Work lies on two small ledges, one under each jaw of a flat vise, before the jaws grip it. One design should serve both jaws.

Measure from the midpoint between the two fixing screws.
- The screws are M4, 20 mm apart, and stand 2.6 mm out of the jaw's flat underside. They must not project below the ledge.
- The jaw's gripping face is 5 mm in front of the screws' line. The work needs a ledge beyond it, but the two ledges may not keep the jaws more than 5 mm apart.
- Behind the screws, a moving leg's recess starts 5.4 mm from their line at one end, 15 mm from the midpoint, and slants away from there.
- Along the screws' line the jaw gives at least 15 mm each way.
- Load: up to 50 N on one ledge.
- Flushing water and sliding workpieces; the ledges must stay level.
- 1,200 a year.

Two ledges that meet at no more than 5 mm can each stand out 2 mm, which gives 4 mm. With 5 mm from screws to gripping face and 5 mm behind the screws, the plate is 12 mm wide and clears the recess. It is 30 mm long and symmetrical end to end, so turning it round suits the other jaw.

The thickness is 2.6 mm, so the screws end flush and use all the thread there is. Strength doesn't decide it: the work presses the ledge away from the jaw, so the plate bends from its screws, 7 mm behind the ledge's tip. Through the two holes 22 mm of width is left, and 50 N at the tip gives 350 N·mm / 24.8 mm³ = 14 MPa.

The outline is laser cut from stainless 420 sheet, with 1 mm corners. The holes are drilled and tapped before hardening, with 3 mm of metal between thread and edge. Grinding both faces afterwards makes the ledges level, and tumbling takes off the burrs.

The model, in CadQuery:

```python
"""Support plate. Origin: between the holes, on the face that lies on the jaw; the ledge points to -x."""

import cadquery as cq

SCREW_D = 4
SCREW_INSET = 5
SCREW_SPAN = 20
LEDGE = 2  # the ledges meet at an opening of 4; with the fixed plate off, the jaws close fully over the other
PLATE_H = 30
PLATE_W = LEDGE + 2 * SCREW_INSET
PLATE_T, PLATE_R = 2.6, 1  # as thick as the screws stand out of the jaw
PLATE_HOLES = [(0, i * SCREW_SPAN / 2) for i in (-1, 1)]

plate = (
    cq.Workplane("XY")
    .center(-LEDGE / 2, 0)
    .rect(PLATE_W, PLATE_H)
    .extrude(PLATE_T)
    .edges("|Z")
    .fillet(PLATE_R)
)
holes = cq.Workplane("XY").pushPoints(PLATE_HOLES).circle(SCREW_D / 2).extrude(PLATE_T)

result = plate.cut(holes)
```
